Design the plate that closes the underside of a pool cleaner. Datum: middle of the machine, z up from the pool floor; everything repeats after half a turn.
- The chassis rim is at z = 19. Its inside is 92.3 mm from the middle in x and 142.7 mm in y. Four pillars inside it reach down to the rim, at x = ±47 to ±59 and from y = ±132 to the wall. It offers 3.5 mm screws at (85, 9) and (0, 150), and corner catches that grip the plate's underside at z = 16.
- A brush, 22 x 236, rocks 10 degrees each way on 6 mm trunnions at z = 22.5, near y = ±120. A screwed cover forms the upper bearing halves.
- An intake nozzle, 30 x 126 at (72, -66), drops 4 mm on a 7.4 mm stem at (44, -66), with a spring and a 3.5 mm setting screw above.
- A filter basket, foot x 59 to 93 and y ±125, seats at z = 36 over a 19 x 106 opening at (77, -66). Its foot has a groove for a key, x 67 to 85 and from y = 107 to the end, open below and up to z = 57. It must not seat reversed.

Trapped water loads the plate with 100 N. Chlorinated water, sun. 20,000 a year.

The plate has to be a lid, two water inlets, two basket seats and the lower halves of two bearings at once, so it is one ASA moulding, which stands sun and pool water.

The sheet is 3 mm thick, from z = 16 to the rim at 19. The brush slot takes 32 mm out of its middle, so a full-length rib on each side, 2.4 mm thick and 16 mm tall at x = 44, carries the water and the basket. Cross ribs tie it to the edge.

Each inlet is a box with walls about 2.5 mm thick that rises to the basket's seat and guides the nozzle. A post beside it takes the stem, spring and setting screw in one line.

Thin tapered ribs lead the basket's foot onto its seat. One of them is the key: it stands 20 mm above the seat, so a reversed basket stays visibly high. Low lips inside the chassis walls locate the plate before the screws go in.

CAD program (CadQuery, mm):

```python
"""Bottom plate."""

import math
import cadquery as cq

DRAFT = 0.6
PLAY = 0.3
SMALL_PILOT, PILOT, CLEAR, BOSS = 2.4, 2.9, 4, 7.5  # for 2.9 and 3.5 screws
PLATE_X, PLATE_Y, PLATE_Z, PLATE_T, TAB_X, TAB_Y = 95, 146, 16, 3, 33, 160
SILL_X = PLATE_X + 1
SILL_Z = PLATE_Z + PLATE_T
SIDE_Y = 147
DECK_Z = 92
TUB_WALL = 3.5
EDGE_SCREW = (85, 9)
TAB_SCREW = (0, 150)
SCREW_RECESS = 0.8
BLOCK_SCREW = (53, 137)
PILLAR_W = 11
INLET_X = 72
INLET_Y = -66
INLET_W = 30
INLET_L = 126
SET_SCREW_X = 44
COLLAR_Z, THROAT_X, THROAT_W, THROAT_L, STEM_D, STEM_L = 36, 77, 19, 106, 7.4, 20
BRUSH_Y = 118
BRUSH_Z = 22.5
TRUNNION_D = 6
RECESS_X, RECESS_Y = 16, BRUSH_Y + 0.8
BRUSH_COVER_SCREWS = [(x, y) for x in (-22, 22) for y in (-136, 136)]
CAM_OUT = 139
BASKET_IN = 59
BASKET_OUT = 93
BASKET_Y = 125
KEY_X = (BASKET_IN + BASKET_OUT) / 2
KEY_Y = 107
HORN_Z = COLLAR_Z + 20
HORN_LEAD = 8.5


def tan(angle):
    return math.tan(math.radians(angle))


def at_ends(shape):
    """The shape at the front, and turned round at the rear."""
    return shape.union(shape.rotate((0, 0, 0), (0, 0, 1), 180))


def peg(d, z0, z1, draft=DRAFT, at=(0, 0)):
    """A round post or hole that is d across at z0 and narrows toward z1."""
    r, h = d / 2, abs(z1 - z0)
    cone = cq.Solid.makeCone(r, r - h * tan(draft), h, cq.Vector(*at, z0), cq.Vector(0, 0, z1 - z0))
    return cq.Workplane(obj=cone)


def slab(x0, x1, y0, y1, z0, z1, r=0, draft=DRAFT):
    """A block of that outline at z0, which narrows toward z1."""
    h = abs(z1 - z0)
    outline = cq.Sketch().rect(x1 - x0, y1 - y0)
    if r:
        outline = outline.vertices().fillet(max(r, h * tan(draft) + 0.2))
    base = cq.Plane(origin=((x0 + x1) / 2, (y0 + y1) / 2, z0), xDir=(1, 0, 0), normal=(0, 0, z1 - z0))
    return cq.Workplane(base).placeSketch(outline).extrude(h, taper=draft)


def tub_inside(z):
    """The inner face of the chassis's side wall at that height."""
    return SIDE_Y - TUB_WALL - (DECK_Z - z) * tan(DRAFT)


def lug(grow, z0, z1):
    """The triangular lug beside an inlet, about its screw."""
    edge = INLET_X - INLET_W / 2 - SET_SCREW_X + 1
    r = 5.5 + grow
    s = r / math.sqrt(2)
    return (
        cq.Workplane("XY", origin=(SET_SCREW_X, INLET_Y, z0))
        .moveTo(-s, s)
        .threePointArc((-r, 0), (-s, -s))
        .lineTo(edge, -edge - 2 * s)
        .lineTo(edge, edge + 2 * s)
        .close()
        .extrude(z1 - z0, taper=1)
    )


LUG_TOP = PLATE_Z + 5.5
SPRING_TOP = PLATE_Z + 15.5 + STEM_L
BRUSH_ROOF = SILL_Z + 7


def inlet_box(grow, z0, z1, longer=0):
    l = INLET_L / 2 + grow + longer
    return slab(INLET_X - INLET_W / 2 - grow, INLET_X + INLET_W / 2 + grow, INLET_Y - l, INLET_Y + l, z0, z1, 4 + grow)


def throat(grow, z0, z1, draft=DRAFT):
    return slab(THROAT_X - THROAT_W / 2 - grow, THROAT_X + THROAT_W / 2 + grow, INLET_Y - THROAT_L / 2 - grow, INLET_Y + THROAT_L / 2 + grow, z0, z1, 5 + grow, draft)


def horn(length, x, y, angle):
    """A rib that leads a basket's foot onto its seat; its length points away from the basket."""
    steps = ((0.2, length, 1.3, SILL_Z), (0.4, length - 0.2, 1.1, COLLAR_Z + 1), (HORN_LEAD, length - 0.5, 0.9, HORN_Z))
    wires = [cq.Workplane("XY", origin=((x0 + x1) / 2, 0, z)).rect(x1 - x0, 2 * h).val() for x0, x1, h, z in steps]
    rib = cq.Workplane(obj=cq.Solid.makeLoft(wires, True))
    return rib.rotate((0, 0, 0), (0, 0, 1), angle).translate((x, y, 0))


def plate_recesses():
    """In the underside: a fine line across the middle, a channel from the brush to each tab, and the seats of the screws."""
    top = PLATE_Z + SCREW_RECESS
    line = slab(1 - PLATE_X, PLATE_X - 1, -0.4, 0.4, PLATE_Z, PLATE_Z + 0.4, draft=20)
    seats = [slab(x - 5.5, x + 5.5, y - 5.5, y + 5.5, PLATE_Z, top, 2, 20) for x, y in (EDGE_SCREW, TAB_SCREW)]
    channel = slab(-RECESS_X, RECESS_X, RECESS_Y - 4, PLATE_Y, PLATE_Z, top - 0.3, draft=30)
    return [line, *[at_ends(recess) for recess in (*seats, channel)]]


plate = slab(-PLATE_X, PLATE_X, -PLATE_Y, PLATE_Y, PLATE_Z, SILL_Z, 11, 0).union(
    slab(-TAB_X, TAB_X, -TAB_Y, TAB_Y, PLATE_Z, SILL_Z, 3, 0)
)

walls = [slab(-TAB_X + 3, TAB_X - 3, TAB_Y - 2.5, TAB_Y, SILL_Z, SILL_Z + 7)]
side, pillar = tub_inside(SILL_Z) - PLAY, PILLAR_W / 2 + 1.2
for x0, x1 in ((29, BLOCK_SCREW[0] - pillar), (BLOCK_SCREW[0] + pillar, 88)):  # lips that locate it
    walls.append(slab(x0, x1, side - 2.2, side, SILL_Z, SILL_Z + 6))
    walls.append(slab(-x1, -x0, side - 2.2, side, SILL_Z, SILL_Z + 6))
for y0, y1, top in ((-135, EDGE_SCREW[1] - 4.5, SILL_Z + 3), (EDGE_SCREW[1] + 4.5, 135, COLLAR_Z - 1)):  # low along the inlet, whose collar stiffens that edge
    walls.append(slab(SILL_X - TUB_WALL - 3, SILL_X - TUB_WALL - 0.5, y0, y1, SILL_Z, top))
walls.append(slab(SET_SCREW_X - 1.2, SET_SCREW_X + 1.2, 1 - side, side - 1, SILL_Z, COLLAR_Z - 1))  # ribs that carry the water and the basket
for y in (EDGE_SCREW[1] + 9, 60, 104):
    walls.append(slab(SET_SCREW_X - 0.5, SILL_X - TUB_WALL - 1.2, y - 1.2, y + 1.2, SILL_Z, COLLAR_Z))
walls += [
    slab(SET_SCREW_X - 0.5, INLET_X - INLET_W / 2, -9, -6.6, SILL_Z, COLLAR_Z - 1.5),
    inlet_box(2.8, SILL_Z, COLLAR_Z, longer=0.3),
    horn(BASKET_IN - SET_SCREW_X, BASKET_IN, 85, 180),
    horn(BASKET_IN - SET_SCREW_X, BASKET_IN, -105, 180),
    horn(12, KEY_X, -BASKET_Y, -90),
    horn(30, KEY_X, KEY_Y, 90),  # the key: a basket turned round stands on it, 20 high
]
set_screw = (SET_SCREW_X, INLET_Y)
walls += [
    lug(2.8, SILL_Z, LUG_TOP + 2.5),
    peg(STEM_D + 5, SILL_Z, SPRING_TOP + 2, at=set_screw),
    peg(BOSS, SPRING_TOP, SPRING_TOP + 13, at=set_screw),
]
for wall in walls:
    plate = plate.union(at_ends(wall))

openings = [
    lug(0.5, PLATE_Z, LUG_TOP),
    peg(STEM_D + 0.2, LUG_TOP, SPRING_TOP, at=set_screw),
    peg(STEM_D + 1.2, LUG_TOP, LUG_TOP + 1, 30, at=set_screw),
    peg(PILOT, SPRING_TOP, SPRING_TOP + 13, at=set_screw),
    inlet_box(PLAY, PLATE_Z, COLLAR_Z - 2.5, longer=0.5),
    throat(0, COLLAR_Z, COLLAR_Z - 3),
    throat(0.6, COLLAR_Z, COLLAR_Z - 1, 35),
    cq.Workplane("XY", origin=(0, 0, PLATE_Z)).pushPoints([EDGE_SCREW, TAB_SCREW]).circle(CLEAR / 2).extrude(PLATE_T),
]
for opening in openings:
    plate = plate.cut(at_ends(opening))

plate = plate.union(at_ends(slab(-7, 7, RECESS_Y, RECESS_Y + 4, SILL_Z, BRUSH_Z)))  # lower half of a brush bearing
plate = plate.cut(slab(-RECESS_X, RECESS_X, -RECESS_Y, RECESS_Y, PLATE_Z, SILL_Z, 3, 0))
for recess in plate_recesses():
    plate = plate.cut(recess)
plate = plate.cut(
    cq.Workplane("XZ", origin=(0, 0, BRUSH_Z)).circle((TRUNNION_D + PLAY) / 2).extrude(CAM_OUT + 1, both=True)
)
for screw in BRUSH_COVER_SCREWS:
    plate = plate.union(peg(BOSS, SILL_Z, BRUSH_ROOF, at=screw))
    plate = plate.cut(peg(SMALL_PILOT, BRUSH_ROOF, SILL_Z - 1, at=screw))

result = plate
```
